- Links a lever under the stage to a smith's arms above it. Pulling it down raises his hammer.
- Upper end: hangs on a loop of 2 mm spring wire behind his shoulder. The loop is already closed when the rod goes in, and turns about 16 degrees against it.
- Lower end: takes a tied 1.2 mm cord, 206 mm below the upper joint.
- On its way it passes through a 13 mm hole in a 9 mm board, and must go in through that hole.
- It only pulls: 39 N when someone holds the hammer, about 60 N for an instant.
- It is in plain view beside the figure and should be slender.
- 12 a year, indoors.

Since the rod only pulls, it can be thin wire, and its ends decide its size. I bend it from 1.6 mm steel wire with an eye at each end, which needs no other parts.

Each eye is bent to a radius of 2 mm at the wire's middle, leaving 2.4 mm inside. That passes the 2 mm loop with enough play to turn. The bend runs on through 270 degrees, and a short tip closes the eye to within 0.4 mm of the shank, so neither loop nor cord can slip out. The upper eye is opened for fitting and then closed round the loop.

The eyes stand to one side, so the pull runs 2 mm off the shank. At 39 N that bends it with 78 N mm, or 194 MPa, plus 19 MPa of tension. At 60 N the sum is about 330 MPa, just inside the yield of S355; mild steel would begin to yield. The inner side of the bend, where it meets the shank, sees 1.42 times the bending stress: 295 MPa in all at 39 N, but about 450 MPa at 60 N, so its skin yields there. The eye should keep its shape, since the whole section gives way only at 1.6³ / 6 x 355 = 242 N mm, and 60 N brings 120 N mm. That case is still to be tested.

The eyes are 5.6 mm across and pass the 13 mm hole easily. The rod is blackened.

CAD program (CadQuery, mm):

```python
"""Pull rod. The origin is the middle of the lower eye; z runs up to the upper eye."""

import math
import cadquery as cq


def sin(degrees):
    return math.sin(math.radians(degrees))


def cos(degrees):
    return math.cos(math.radians(degrees))


ROD_D = 1.6
ROD_L = 206
ROD_HOOK_R, ROD_HOOK_ANGLE, ROD_TIP = 2, 270, 0.8

ROD_ROOT = cq.Vector(cos(ROD_HOOK_ANGLE), 0, -sin(ROD_HOOK_ANGLE))  # from the middle of the lower hook to where its tip begins
heading = ROD_ROOT.cross(cq.Vector(0, 1, 0))
root = ROD_ROOT * ROD_HOOK_R
start = root - heading * ROD_TIP
middle = cq.Vector(cos(ROD_HOOK_ANGLE / 2), 0, -sin(ROD_HOOK_ANGLE / 2)) * ROD_HOOK_R

# The upper hook mirrors the lower one
path = (
    cq.Workplane("XZ")
    .moveTo(start.x, start.z)
    .lineTo(root.x, root.z)
    .threePointArc((middle.x, middle.z), (ROD_HOOK_R, 0))
    .lineTo(ROD_HOOK_R, ROD_L)
    .threePointArc((middle.x, ROD_L - middle.z), (root.x, ROD_L - root.z))
    .lineTo(start.x, ROD_L - start.z)
)

result = (
    cq.Workplane(cq.Plane(origin=start, xDir=(0, 1, 0), normal=heading))
    .circle(ROD_D / 2)
    .sweep(path)
)
```
